One of two upright sides of a 12.7 kg underwater vehicle's frame, which also serves as skid and carrying handle; 300 are needed a year, and one piece should fit either side. From ground level under the upright thruster's axis (y aft, z up, mm), 12.7 mm panels meet its inner face with 7 mm dowels round M5 screws at y −174, −94, 92 and 183, z 168.65, and at y ±100, z 14.35; a tow rod's M5 screw at (219, 153) brings 150 N aft; thruster and sonar feet, each four M3 on a 19 mm circle, sit at (0, 196) and (122, 189), the first with 51 N; and lamps pivot on M3 screws at (−174, 228) and (−177, 67), each with a lock screw 20 mm ahead that swings from 5° above level to 50° below. Two more thrusters draw water through the plate round (−58, 110) and (74, 110), in salt water.

The plate must be light in water, immune to salt and kind to hands. HDPE floats slightly and needs no coating. At 300 a year I rout it from 12.7 mm sheet rather than pay for a large mould.

The outline is 461 mm long and 253 mm high. A large middle window lets the two thrusters draw through the plate, and slots lighten both legs. The top window is a handle, about 21 mm high, under an 18 mm bar. With all 125 N on one handle the bar sees about 8 MPa, against a yield near 25. All outer and window edges are rounded 3 mm, on both faces.

The dowels get 7.3 mm holes. Curved slots, 3.4 mm wide, guide the lock screws, and their ends are the lamps' stops. Every hole goes straight through, so the plate turns over to serve the other side. A second accessory foot at y −122 and a set of spare screw holes are cut in the same run.

CAD program (CadQuery, mm):

```python
"""Side plate. Lies flat: its x is the vehicle's y, its y the vehicle's z. One piece serves both sides."""

import math
import cadquery as cq

CLEAR = {2: 2.4, 2.5: 2.9, 3: 3.4, 4: 4.5, 5: 5.5}  # clearance holes, ISO 273 medium
SHEET = 12.7  # half-inch polyethylene
PLATE_ROUND = 3
DECK_TOP = 175
DECK_MID = DECK_TOP - SHEET / 2
FRONT_DECK_SCREWS, REAR_DECK_SCREWS = (94, 174), (92, 183)  # from y = 0, fore and aft
BOTTOM_UNDER = 8
BOTTOM_MID = BOTTOM_UNDER + SHEET / 2
BOTTOM_SCREW_Y = 100
PILOT_D = 7
PILOT_HOLE = PILOT_D + 0.3
FOOT_PITCH = 19  # thruster foot: four M3 in a diamond
LIFT_Z = 196  # foot of the upright thrusters
SPARE_FOOT_Y, SPARE_FOOT_Z = 122, 189
TOW_Y = 219
TOW_Z = 153
PLATE_OUTLINE = [(-143, 0, 15, 0), (140, 0, 15, 0), (236, 68, 12, 0), (238, 140, 0, 5), (212, 237, 10, 15), (-201, 239, 10, 4), (-223, 140, 0, 0), (-223, 68, 12, 0)]
PLATE_WINDOWS = {
    "main window": [(-122, 25, 15, 0), (126, 25, 15, 0), (177, 59, 6, 0), (138, 156, 6, 5), (-124, 156, 6, 0), (-164, 56, 6, 0)],
    "front leg slot": [(-197, 62, 5, 0), (-149, 155, 5, 0), (-190, 150, 6, 4)],
    "rear leg slot": [(215, 62, 5, 0), (213, 151, 8, 0), (161, 158, 5, 0)],
    "front slot": [(-181, 196, 6, 0), (-144, 199, 6, 0), (-120, 230, 6, 0), (-181, 221, 6, 0)],
    "handle": [(-93, 209, 5, -2), (88, 214, 5, 0), (76, 234, 6, 2), (-78, 232, 6, 0)],
    "rear slot": [(128, 214, 5, 0), (208, 211, 5, 0), (201, 226, 5, 0), (135, 232, 5, 0)],
}
SPARE_HOLES = {  # by screw size, for cable clips, a payload skid and accessories
    5: [(y, 9) for y in (-132, -50, 0, 50, 132)] + [(-101, 238), (101, 238), (-197, 154)],
    4: [(y, 243.5) for y in (-50, -10, 0, 10, 50)],
    3: [(-10, 203), (10, 203), (-66, 185), (66, 185)],
}
LAMP_PIVOTS = {"upper": (-174, 228), "lower": (-177, 67)}
LAMP_DIP = 10
LAMP_RANGE = (-15, 40)
LOCK_R = 20


def polar(radius, angle):
    return radius * math.cos(math.radians(angle)), radius * math.sin(math.radians(angle))


def circle_of(radius, count, start=0):
    return [polar(radius, start + 360 * k / count) for k in range(count)]


def diamond(x, y, turn=0):
    """The four screws of a thruster's foot."""
    return [(x + u, y + v) for u, v in circle_of(FOOT_PITCH / 2, 4, turn)]


def rounded(corners):
    """A face through (x, y, corner radius, rise of the next side), counter-clockwise."""
    outline = cq.Workplane("XY").moveTo(*corners[0][:2])
    for a, b in zip(corners, corners[1:] + corners[:1]):
        outline = outline.sagittaArc(b[:2], -a[3]) if a[3] else outline.lineTo(*b[:2])
    face = cq.Face.makeFromWires(outline.close().val())
    for x, y, radius, _ in corners:
        if radius:
            corner = cq.Workplane(obj=face).vertices(cq.selectors.NearestToPointSelector((x, y, 0)))
            face = face.fillet2D(radius, corner.vals())
    return face


def lock_slot(pivot):
    """The curved slot whose ends stop a lamp's lock screw."""
    play = math.degrees((CLEAR[3] - 3) / 2 / LOCK_R)
    start = 180 + LAMP_DIP + LAMP_RANGE[0] + play
    end = 180 + LAMP_DIP + LAMP_RANGE[1] - play
    middle = (start + end) / 2
    half = CLEAR[3] / 2
    inner, outer = LOCK_R - half, LOCK_R + half

    def cap(angle, outward):
        (x, y), (u, v) = polar(LOCK_R, angle), polar(half, outward)
        return x + u, y + v

    return (
        cq.Workplane("XY", origin=(*pivot, 0))
        .moveTo(*polar(outer, start))
        .threePointArc(polar(outer, middle), polar(outer, end))
        .threePointArc(cap(end, end + 90), polar(inner, end))
        .threePointArc(polar(inner, middle), polar(inner, start))
        .threePointArc(cap(start, start - 90), polar(outer, start))
        .close()
        .extrude(SHEET)
    )


PILOT_PLACES = [(-y, DECK_MID) for y in FRONT_DECK_SCREWS] + [(y, DECK_MID) for y in REAR_DECK_SCREWS] + [(-BOTTOM_SCREW_Y, BOTTOM_MID), (BOTTOM_SCREW_Y, BOTTOM_MID)]
PLATE_HOLES = {  # by diameter
    PILOT_HOLE: PILOT_PLACES,
    CLEAR[5]: [(TOW_Y, TOW_Z)] + SPARE_HOLES[5],
    CLEAR[4]: SPARE_HOLES[4],
    CLEAR[3]: diamond(0, LIFT_Z) + diamond(-SPARE_FOOT_Y, SPARE_FOOT_Z) + diamond(SPARE_FOOT_Y, SPARE_FOOT_Z) + list(LAMP_PIVOTS.values()) + SPARE_HOLES[3],
}

plate = cq.Workplane(obj=rounded(PLATE_OUTLINE)).extrude(SHEET)
for window in PLATE_WINDOWS.values():
    plate = plate.cut(cq.Workplane(obj=rounded(window)).extrude(SHEET))
plate = plate.faces("|Z").edges().fillet(PLATE_ROUND)
for diameter, points in PLATE_HOLES.items():
    plate = plate.cut(cq.Workplane("XY").pushPoints(points).circle(diameter / 2).extrude(SHEET))
for pivot in LAMP_PIVOTS.values():
    plate = plate.cut(lock_slot(pivot))

result = plate
```
